- Keeps a strapped battery and payload from sliding on the roof plate of a small aircraft.
- Datum: upper face of the flat carbon roof plate, midway between the four screw heads below, x forward. The pad is held on the plate by its adhesive backing.
- Four screw heads, 5.7 across and 1.65 high, stand at x ±34, y ±16.5. The battery is wide enough to cover them and must not rest on them.
- Load: 84 N downward at full thrust, with sideways jolts in turns and landings.
- Used outdoors, 0 to 40 °C.
- 500 a year.

Rubber gives the grip, and its thickness has a second job: at 2 mm it stands 0.35 above the screw heads, which holds a flat pack off the steel.

The pad is 79.8 long and 20.2 wide, which leaves at least 3.5 to each head. With its pointed ends and four chevron openings it keeps about 1,100 mm². The grooves leave about 600 mm² of that as stud tops, which carry the battery. The pressure on them is 84 / 600 = 0.14 MPa, too little to squeeze the pad down to the heads. With rubber of 3 MPa, in studs 0.3 high on 1.7 of ungrooved rubber, that would take 0.35 × 3 / (0.3 / 600 + 1.7 / 1,100), or some 510 N, so there is room for the strap's pull too.

It is cut from flat textured sheet, so the outline needs no die. Two crossed sets of grooves, 0.4 wide, 0.3 deep and 1.5 apart, run at 45 degrees to the aircraft. They leave diamond studs whose edges resist sliding both lengthways and sideways.

CAD program (FreeCAD, mm):

```python
"""Battery pad. Its origin is the middle of its underside, 0.5 forward of the datum."""

import math
import FreeCAD as App
import Part
from FreeCAD import Vector

PAD_L = 81
PAD_W = 20.2
PAD_T = 2
PAD_POINT = 8.2
CHEVRON_X, CHEVRON_STEPS, CHEVRON_HALF, CHEVRON_DEEP = 6.2, (6.4, 20.1), 6, 7
CHEVRON_LEAN, PAD_R = 4.6, 1.2
GRIP_PITCH, GRIP_GROOVE, GRIP_DEEP = 1.5, 0.4, 0.3


def outline(corners):
    """A face through corners (x, y, radius)."""
    points = [Vector(x, y, 0) for x, y, r in corners]
    arcs = []
    for i, (x, y, radius) in enumerate(corners):
        corner = points[i]
        back = (points[i - 1] - corner).normalize()
        ahead = (points[(i + 1) % len(points)] - corner).normalize()
        half_angle = back.getAngle(ahead) / 2
        reach = radius / math.tan(half_angle)
        middle = (back + ahead).normalize() * (radius / math.sin(half_angle) - radius)
        arcs.append((corner + back * reach, corner + middle, corner + ahead * reach))
    edges = []
    for i, arc in enumerate(arcs):
        edges.append(Part.LineSegment(arcs[i - 1][2], arc[0]).toShape())
        edges.append(Part.Arc(*arc).toShape())
    return Part.Face(Part.Wire(edges))


def both_sides(half):
    """The corners of one side, then their mirror image in the x axis."""
    return half + [(x, -y, r) for x, y, r in reversed(half) if y]


def pad_blank():
    chevron = [(0, 0, PAD_R), (-CHEVRON_LEAN, CHEVRON_HALF, PAD_R), (CHEVRON_DEEP - CHEVRON_LEAN, CHEVRON_HALF, PAD_R), (CHEVRON_DEEP + 0.5, 0, 2)]
    end = PAD_L / 2
    up = Vector(0, 0, PAD_T)
    blank = outline(both_sides([(-end, 0, 2), (PAD_POINT - end, PAD_W / 2, 2), (end - PAD_POINT, PAD_W / 2, 2), (end, 0, 2)])).extrude(up)
    for way in (1, -1):
        for step in CHEVRON_STEPS:
            blank = blank.cut(outline(both_sides([(CHEVRON_X + way * (step + x), y, r) for x, y, r in chevron])).extrude(up))
    return blank


GRIP_ROWS = [(k + 0.5) * GRIP_PITCH for k in range(-20, 20)]  # the grooves' distances from the pad's middle

pad = pad_blank()
for slant in (45, -45):  # two sets of grooves leave diamond studs
    grooves = [
        Part.makeBox(
            PAD_L, GRIP_GROOVE, 2 * GRIP_DEEP, Vector(-PAD_L / 2, y - GRIP_GROOVE / 2, PAD_T - GRIP_DEEP)
        ).rotated(Vector(0, 0, 0), Vector(0, 0, 1), slant)
        for y in GRIP_ROWS
    ]
    pad = pad.cut(grooves).removeSplitter()

result = pad
Part.show(result)
```
